Design the needle of a panel ammeter: dark, easy to read against a white dial, and light. Heights are from the hub's seat, radii from the shaft's axis.

The hub has a 2.1 mm spigot with a grip length of 0.5 mm. The dial's face is at 3.2, with an opening of radius 8.8; the ticks run from radius 30.1 to 34.5. The window is at 8.6. The needle should pass 1 to 2 mm above the dial.

It swings 51° either side of upright. There, flat-edged stops between heights 2.8 and 4.0, reaching out to radius 8.5, must catch it. Level with the shaft, pillars stand from radius 8.3 outwards on both sides.

The rest of the moving system is heavy by about 430 mg·mm on the side opposite the reading end. Three wire coils, 25 mg each with a 1.05 bore, must slide on your part to trim balance by 60 mg·mm in both directions. Annual need: 20,000.

Every milligram at radius 30 has to be balanced, so the strip is 5052 aluminium, 0.5 thick, stamped, bent and painted black from the riser outwards.

It starts low, at the hub, and must read above the dial, so it is cranked up by 4.6 at radius 7.5. The riser passes through the dial's opening with about 1 to spare and is the part that meets the stops. The blade then runs 1.4 above the dial.

The blade narrows from 0.9 to 0.8 and ends at radius 32.4, so its tip overlaps the ticks by 2.3.

Behind the eye is a tail, and beside it are two arms, for the coils. All are 0.9 wide: the strip's diagonal, 1.03, just enters a 1.05 bore. They are masked from the paint, since even 0.01 of it on each face would make the diagonal 1.06. The side arms stop at 7.5 to pass the pillars. The tail never swings as far as the pillars, so it can be 10.3 long, giving its coil more travel. The eye is 3.8 across, round a 2.15 hole.

CAD program (OpenSCAD, mm):

```openscad
// Pointer. The hub's seat is at z = CROSS_Z, 2.9 above the origin; the shaft is the z axis.

$fn = 96;

BEND_R = 0.6;
COVER_Z = 13;
HUB_SEAT_D = 2.1;
POINTER_L = 32.4;
POINTER_W = 0.9;
POINTER_TIP_W = 0.8;
POINTER_T = 0.5;
CROSS_Z = 2.9;
CROSS_EYE_D = 3.8;
CROSS_ARM = 7.5;
TAIL_ARM = 10.3;
RISER_Y = 7.5;
BLADE_Z = 7.5;

function arc(c, r, from, to, n = $fn / 4) =
    [for (i = [0:n]) let (a = from + (to - from) * i / n) c + r * [cos(a), sin(a)]];

// The cranked strip, t thick, bent with an inner radius r.
module strip(t, r) {
    back = RISER_Y - t / 2;
    front = RISER_Y + t / 2;
    lower = [back - r, CROSS_Z + t + r];
    upper = [front + r, BLADE_Z - r];

    rotate([90, 0, 90])
        linear_extrude(2 * (CROSS_ARM + 1), center = true)
            polygon(concat(
                [[-TAIL_ARM - 1, CROSS_Z]],
                arc(lower, r + t, -90, 0),
                arc(upper, r, 180, 90),
                [[POINTER_L + 1, BLADE_Z], [POINTER_L + 1, BLADE_Z + t]],
                arc(upper, r + t, 90, 180),
                arc(lower, r, 0, -90),
                [[-TAIL_ARM - 1, CROSS_Z + t]]
            ));
}

// Rounds the outer and inner corners of a flat shape.
module rounded(r) {
    offset(r = -r) offset(delta = r)
        offset(r = r) offset(delta = -r)
            children();
}

module pointer_blank() {
    root = RISER_Y + 1.5;
    tip = POINTER_L;

    linear_extrude(COVER_Z)
        difference() {
            rounded(0.25) {
                circle(d = CROSS_EYE_D);
                // arms
                square([2 * CROSS_ARM, POINTER_W], center = true);
                // blade
                polygon([
                    [POINTER_W / 2, -TAIL_ARM], [POINTER_W / 2, root], [POINTER_TIP_W / 2, tip],
                    [-POINTER_TIP_W / 2, tip], [-POINTER_W / 2, root], [-POINTER_W / 2, -TAIL_ARM]
                ]);
            }
            circle(d = HUB_SEAT_D + 0.05);
        }
}

// cranked up through the dial's eye
module pointer() {
    intersection() {
        strip(POINTER_T, BEND_R);
        pointer_blank();
    }
}

pointer();
```
